- Lifts a robot arm's foot clear of the cabinet that hides its frame, and joins two different bolt circles.
- Datum: the frame's top plate, z = 0. It has four M8 threads, 15 deep, on a 90 mm circle at 0, 90, 180 and 270°, and a Ø60 cable hole.
- The arm's foot, Ø149, sits at z = 29.5. Its four M8 screws, on a 132 mm circle at 45° and every 90° from there, reach 16 mm down. Two 6 mm dowels at 0 and 180° on the same circle locate it.
- The cabinet's top has a Ø151 hole round the part, and a gasket of 146 mm free bore is stretched on it.
- Load: 220 N m of tilting. The part also earths the arm.
- 150 a year.

Both bolt circles fit in one thick ring, turned from 6061-T6 tube: Ø149 outside like the foot, bore 60, and 29.5 high. In aluminium it weighs 1.1 kg; steel would put over 3 kg at the top of the pedestal.

The lower screws go in first, from above. Their heads sink into Ø15 counterbores, 12.5 deep, so the foot sits flat over them. The 17 mm left below lets M8 × 30 screws reach 13 mm into the plate.

The foot's M8 threads are blind and 18.5 deep, so its screws engage for 16 mm, two diameters, as suits aluminium. At 220 N m, tilting straight away from one of them, that screw takes about 1,000 N. Two reamed Ø6 holes, 7 deep, hold the dowels. The end faces are masked from paint to carry the earth, and the smooth rim seats the gasket.

The part in build123d (millimetres):

```python
"""Riser."""

import math
from build123d import *

MOUNT_Z = 801  # the arm's mounting face above the floor
LEAD = 0.5  # lead-in chamfers
CLEAR = {3: 3.4, 4: 4.5, 5: 5.5, 6: 6.6, 8: 9, 10: 11}  # ISO 273 medium
PITCH = {3: 0.5, 4: 0.7, 5: 0.8, 6: 1, 6.35: 1.27, 8: 1.25, 10: 1.5, 12: 1.75}
FOOT_D = 149
FOOT_CIRCLE = 132
DOWEL_D = 6
DOWEL_DEEP = 7
TOP_Z = 771.5
RISER_BORE, RISER_BOLTS, RISER_SEAT = 60, 45, 17


def sin(degrees):
    return math.sin(math.radians(degrees))


def cos(degrees):
    return math.cos(math.radians(degrees))


def tan(degrees):
    return math.tan(math.radians(degrees))


def polar(diameter, angles):
    """Points on a bolt circle."""
    return [(diameter / 2 * cos(a), diameter / 2 * sin(a)) for a in angles]


def evenly(count, start=0):
    return [start + k * 360 / count for k in range(count)]


def chamfered(corners):
    """A turned section from corners (diameter, z) or (diameter, z, chamfer), as points (radius, z)."""
    points = []
    for k, (d, z, *size) in enumerate(corners):
        here = Vector(d / 2, z)
        for other in (corners[k - 1], corners[(k + 1) % len(corners)]) if size else ():
            end = here + (Vector(other[0] / 2, other[1]) - here).normalized() * size[0]
            points.append((end.X, end.Y))
        points += [] if size else [(d / 2, z)]
    return points


def turned(corners):
    """A section revolved about z."""
    with BuildPart() as blank:
        with BuildSketch(Plane.XZ):
            Polygon(*chamfered(corners), align=None)
        revolve(axis=Axis.Z)
    return blank.part


def tap_drill(m):
    return round(m - PITCH[m], 1)


def tap_depths(m, depth):
    """How far the tap and the drill's full diameter go for a thread of that depth."""
    return depth, depth + 3 * PITCH[m]


def blind_thread(m, depth):
    """The room of a blind tapped hole below z = 0, with its drill's point."""
    core, bottom = tap_drill(m), tap_depths(m, depth)[1]
    return turned([(0, 0), (m, 0), (m, -depth), (core, -depth), (core, -bottom), (0, -bottom - core / 2 / tan(70))])


def dowel_hole(d, depth):
    """The room of a blind reamed hole below z = 0, over its pilot hole."""
    core, bottom = d - 0.2, depth + 0.6
    return turned([(0, 0), (d, 0), (d, -depth), (core, -depth), (core, -bottom), (0, -bottom - core / 2 / tan(70))])


FOOT_BOLTS, FOOT_DOWELS = polar(FOOT_CIRCLE, evenly(4, 45)), polar(FOOT_CIRCLE, (0, 180))
RISER_HOLES = polar(2 * RISER_BOLTS, evenly(4))
RISER_H = MOUNT_Z - TOP_Z


def riser_section():
    return [(RISER_BORE, 0, 1), (FOOT_D, 0, LEAD), (FOOT_D, RISER_H, LEAD), (RISER_BORE, RISER_H, 1)]


with BuildPart() as part:
    add(turned(riser_section()))
    with Locations(*[(x, y, RISER_H) for x, y in RISER_HOLES]):
        CounterBoreHole(CLEAR[8] / 2, 15 / 2, RISER_H - RISER_SEAT)
    with Locations(*[(x, y, RISER_H) for x, y in FOOT_BOLTS]):
        add(blind_thread(8, 18.5), mode=Mode.SUBTRACT)
    with Locations(*[(x, y, RISER_H) for x, y in FOOT_DOWELS]):
        add(dowel_hole(DOWEL_D, DOWEL_DEEP), mode=Mode.SUBTRACT)

result = part.part
```
